A welded inlet tee stands on a turbo pump and carries the user's vacuum chamber. This is its foot.

- Pump side: a CF63 flange, 114 mm across and 17.5 mm thick, with eight M8 threads on a 92.2 mm circle. The copper gasket is 82.3 mm across; the knife edge that bites it is 77.2 mm across, in an 82.5 mm recess.
- Bolts enter from above, with 16 mm washers.
- Tee side: an upright 304L tube, 50 mm outside with a 1.5 mm wall. Its end stands 5 mm above the sealing face.
- Load: a 5 kg chamber centred 190 mm from the axis, 5 x 9.81 x 0.19 = 9.3 N·m.
- Below 1e-7 mbar inside, with no trapped gaps on the vacuum side. Leak-test gas must reach the gasket.
- 500 a year, without special tools. We have TIG welding; our lathe can't cut grooves in an end face.

The outside, bolt circle and knife edge follow CF63, so the choices left are the joint to the tube and how to cut the knife.

The tube drops into a 50.1 mm socket and stands on a ledge 5 mm above the sealing face. Below the ledge the bore is 47 mm, flush with the tube's inside. The seam can then be welded from within, close to the open end, and leaves no crevice in the vacuum. 

304L is harder than the copper it must bite, and its low carbon suits welding. The blank is turned on both sides. As the lathe can't groove a face, the knife is milled in rings, and its flank ends in a flat 1 mm wide for the cutter.

Two slots, 2.5 mm wide and 0.6 mm deep, lead test gas to the gasket. The knife's tip lies 0.65 mm deep, so they miss it.

The model, in CadQuery:

```python
"""Tee flange."""

from math import radians, tan
import cadquery as cq

CF_D, CF_T, CF_CIRCLE, CF_WALL, CF_KNIFE = 114, 17.5, 92.2, 82.5, 77.2  # CF63, ISO 3669
CF_TIP, CF_FLOOR, CF_SLOPE, LEAK_GROOVE = 0.65, 1.2, tan(radians(20)), (2.5, 0.6)
TUBE_D = 50
TUBE_WALL = 1.5
NECK_Z = 5


def turned(*points):
    """Revolves a half section given as (diameter, z)."""
    half = cq.Workplane("XZ").polyline([(d / 2, z) for d, z in points]).close()
    return half.revolve(360, (0, 0), (0, 1))


def knife_edge():
    """CF63 gasket recess and leak-test grooves in the bottom face."""
    root = CF_TIP + (CF_WALL - 2 - CF_KNIFE) / 2 * CF_SLOPE  # the flank ends in a flat one cutter wide
    recess = turned((0, 0), (CF_WALL, 0), (CF_WALL, root), (CF_WALL - 2, root), (CF_KNIFE, CF_TIP), (CF_KNIFE - 0.4, CF_FLOOR), (0, CF_FLOOR))
    groove = cq.Workplane("XY").rect(LEAK_GROOVE[0], CF_D).extrude(LEAK_GROOVE[1])
    return recess.union(groove)


inside, seam = TUBE_D - 2 * TUBE_WALL, CF_T / 2
flange = turned(
    (inside, 0), (CF_D - 1.6, 0), (CF_D, 0.8), (CF_D, seam - 0.45), (CF_D - 1, seam - 0.45), (CF_D - 1, seam + 0.45), (CF_D, seam + 0.45),
    (CF_D, CF_T - 0.8), (CF_D - 1.6, CF_T), (66, CF_T), (66, CF_T - 6),
    (TUBE_D + 0.1, CF_T - 6), (TUBE_D + 0.1, NECK_Z), (inside, NECK_Z),
)
bolt_holes = cq.Workplane("XY").polarArray(CF_CIRCLE / 2, 22.5, 360, 8).circle(8.4 / 2).extrude(CF_T)

result = flange.cut(knife_edge()).cut(bolt_holes)
```
